A pusher drone's motor must come out rearward for service, together with the part you are to design. Datum: the motor's axis.

- The housing is a plastic tube, 30.4 mm in bore, with a step to 27 mm ahead of the part. A key 7.6 mm wide stands 1.5 mm into the bore at the top, from the step to 6 mm behind it. Two M3 x 12 screws enter from opposite sides, horizontally, 3 mm behind the step, with their heads seated 20 mm from the axis.
- The motor is 27.5 mm in diameter, with M3 threads 5 mm deep on 16 and 19 mm circles, set at 45 degrees to the key. A 5.6 mm collar stands 1.2 mm out of its base.
- Three 2.8 mm motor leads and cooling air must pass.

Thrust is up to 10 N forward, torque 0.11 N m. The motor runs warm. Ten a year.

Thrust pushes forward, so the mount can be a disc that simply bears on the housing's step. At 30 mm in diameter it slides in with 0.2 mm all round and overlaps the step by 1.5 mm. The two side screws then only stop it turning and sliding back: 0.11 N m over 30 mm is under 4 N each.

Those screws need threads in the disc's edge. A thickness of 6 mm leaves 1.5 mm of metal either side of M3, and an M3 x 12 engages 7 mm. I use 6061-T6, which holds a thread and doesn't soften beside a warm motor. The outline is lasered, then the holes are drilled and tapped.

Two notches, 8 mm wide and 7 mm deep, face up and down. The upper takes the key and passes air; the lower takes the three leads. A 6.2 mm centre hole clears the motor's collar. Tumbling smooths the edges beside the leads.

The model, in CadQuery:

```python
"""Motor mount. Comes out aft with the motor on it. Cooling air passes its upper notch, which takes the housing's key, and the leads its lower one. z runs aft along the motor's axis, from the face that bears on the step; x points up"""

import cadquery as cq

SIDES = (-1, 1)
MOUNT, MOUNT_NOTCH = (30, 6), (8, 7)  # diameter, thickness; the notches' width and depth
MOTOR_HOLES = (16, 19)

STATOR = (0, 0, 45)
MOTOR_SCREWS = [(i * MOTOR_HOLES[0] / 2, 0) for i in SIDES] + [(0, i * MOTOR_HOLES[1] / 2) for i in SIDES]

MOUNT_EYE, MOUNT_THREAD = 6.2, 8.5

(d, thick), (width, depth) = MOUNT, MOUNT_NOTCH
notches = (
    cq.Workplane("XY")
    .pushPoints([(side * d / 2, 0) for side in SIDES])
    .box(2 * depth, width, thick, centered=(True, True, False))
    .edges("|Z")
    .fillet(3.5)
)
mount = (
    cq.Workplane("XY")
    .circle(d / 2)
    .circle(MOUNT_EYE / 2)
    .extrude(thick)
    .cut(notches)
    .faces(">Z")
    .workplane(origin=(0, 0, 0))
    .transformed(rotate=STATOR)
    .pushPoints(MOTOR_SCREWS)
    .hole(3.2)
)
for side in SIDES:
    rim = cq.Plane(origin=(0, side * d / 2, thick / 2), xDir=(1, 0, 0), normal=(0, side, 0))
    mount = mount.copyWorkplane(cq.Workplane(rim)).cboreHole(2.5, 3, MOUNT_THREAD, d / 2)

result = mount
```
